Once two screwdriver latches are released, an operator opens a control cabinet by turning one lever a quarter turn, from pointing down to pointing toward the hinges, and then pulling the door with it. The lever sits on a steel spindle whose 18 mm collar ends 4.3 mm in front of the door's face; from there a round stub, 11.95 mm across, stands out 16 mm, with a 4 mm cross hole 8 mm above the collar that lies level when the latch is shut, while round the collar a fixed housing, 29 mm across, rises 4 mm from the door. Allow for 100 N at the lever's end and for fingers behind it; the door's edge is 42 mm to the right of the axis, 190 mm are free below and toward the hinges, and 150 a year go into indoor cabinets.

A lever that fits the hand has curved faces, and 150 a year don't pay for a die, so it is sand-cast in aluminium A356 and powder-coated black. Its front and back fall away from a middle ridge at 8° to each side, so the pattern draws from a parting plane along the lever.

The lever reaches 103 mm below the axis and narrows from 26.5 to 15.5 mm. Its back stands 24 mm off the door 25 mm below the axis and 31 mm off at 70 mm, which gives the fingers room.

Only the hub is machined. Its foot rests on the collar and so clears the fixed housing by 0.3 mm. The 12 mm bore is 18 mm deep, 2 mm more than the stub, so the stub can't hold the foot off the collar. A 4 mm cross hole takes a pin that carries the torque.

Pulled outward with 100 N at its end, the lever sees 100 × 63 / (22 × 12² / 6) = 12 MPa at 40 mm below the axis, which is little for this alloy.

The model, in CadQuery:

```python
"""Door handle."""

from math import acos, atan2, cos, degrees, hypot, radians, sin, tan
import cadquery as cq

LATCH_FLANGE = 4
COLLAR_TOP = LATCH_FLANGE + 0.3
HANDLE_STUB, HANDLE_PIN, HANDLE_PIN_AT = (12, 16), (4, 26), COLLAR_TOP + 8
HANDLE_HUB, HANDLE_NECK, HANDLE_BORE_DEPTH = (28, 24), 28, HANDLE_STUB[1] + 2  # the hub's diameters at its foot and inside the lever's head
LEVER_HEAD, LEVER_TIP, LEVER_SLOPE, LEVER_EDGE = 26.5, 15.5, 8, 1.5
LEVER_FRONT = [(15, 36), (0, 38.5), (-35, 41.5), (-70, 42.5), (-90, 41), (-103, 34)]
LEVER_BACK = [(15, 17), (0, 17), (-13, 19), (-25, 24), (-40, 28), (-70, 31), (-90, 30.5), (-101, 26)]
POINT = 0.3  # length of a drill's point, in diameters


def polar(radius, angle):
    return radius * cos(radians(angle)), radius * sin(radians(angle))


def teardrop(head, tip, length):
    """A lever seen from the front: a round head about the origin, and flanks that run down from it to the tip."""
    u, v = polar(head / 2, degrees(acos(head / 2 / hypot(tip / 2, length)) - atan2(length, tip / 2)))
    return (
        cq.Workplane("XY")
        .moveTo(u, v)
        .threePointArc((0, head / 2), (-u, v))
        .lineTo(-tip / 2, -length)
        .lineTo(tip / 2, -length)
        .close()
    )


def half_section(*points):
    """Points (radius, z) of a piece that is round about z."""
    return cq.Workplane("XZ").polyline(points).close()


def drilled_hole(d, depth):
    """The room of a blind hole along +z, with the drill's point."""
    return half_section((0, 0), (d / 2, 0), (d / 2, depth), (0, depth + POINT * d)).revolve(360, (0, 0, 0), (0, 1, 0))


def lever_side(aside):
    """The lever's side view, so far beside its ridges; faces and tip fall away from them, so that the pattern draws from the plane x = 0."""
    fall = aside * tan(radians(LEVER_SLOPE))
    front, back = [[(y + fall / 2, z + way * fall) for y, z in ridge] for ridge, way in ((LEVER_FRONT, -1), (LEVER_BACK, 1))]
    return (
        cq.Workplane("YZ", origin=(aside, 0, 0))
        .moveTo(*front[0])
        .spline(front[1:], includeCurrent=True)
        .lineTo(*back[-1])
        .spline(back[-2::-1], includeCurrent=True)
        .close()
        .val()
    )


def handle_casting():
    length = 1 - LEVER_FRONT[-1][0]
    half = cq.Solid.makeLoft([lever_side(0), lever_side(HANDLE_HUB[0] / 2)], True)
    lever = (
        cq.Workplane(obj=half)
        .mirror("YZ", union=True)
        .intersect(teardrop(LEVER_HEAD, LEVER_TIP, length).extrude(length))
        .edges()
        .filter(lambda edge: edge.geomType() == "BSPLINE" and abs(edge.Center().x) > LEVER_TIP / 3)
        .fillet(LEVER_EDGE)
    )
    hub = half_section(
        (0, COLLAR_TOP), (HANDLE_HUB[0] / 2, COLLAR_TOP), (HANDLE_HUB[1] / 2, HANDLE_NECK), (0, HANDLE_NECK)
    ).revolve(360, (0, 0, 0), (0, 1, 0))
    return lever.union(hub)


pin_hole = (
    cq.Workplane("YZ", origin=(0, 0, HANDLE_PIN_AT))
    .circle(HANDLE_PIN[0] / 2)
    .extrude(HANDLE_HUB[0] / 2, both=True)
)

result = (
    handle_casting()
    .cut(drilled_hole(HANDLE_STUB[0], HANDLE_BORE_DEPTH).translate((0, 0, COLLAR_TOP)))
    .cut(pin_hole)
)
```
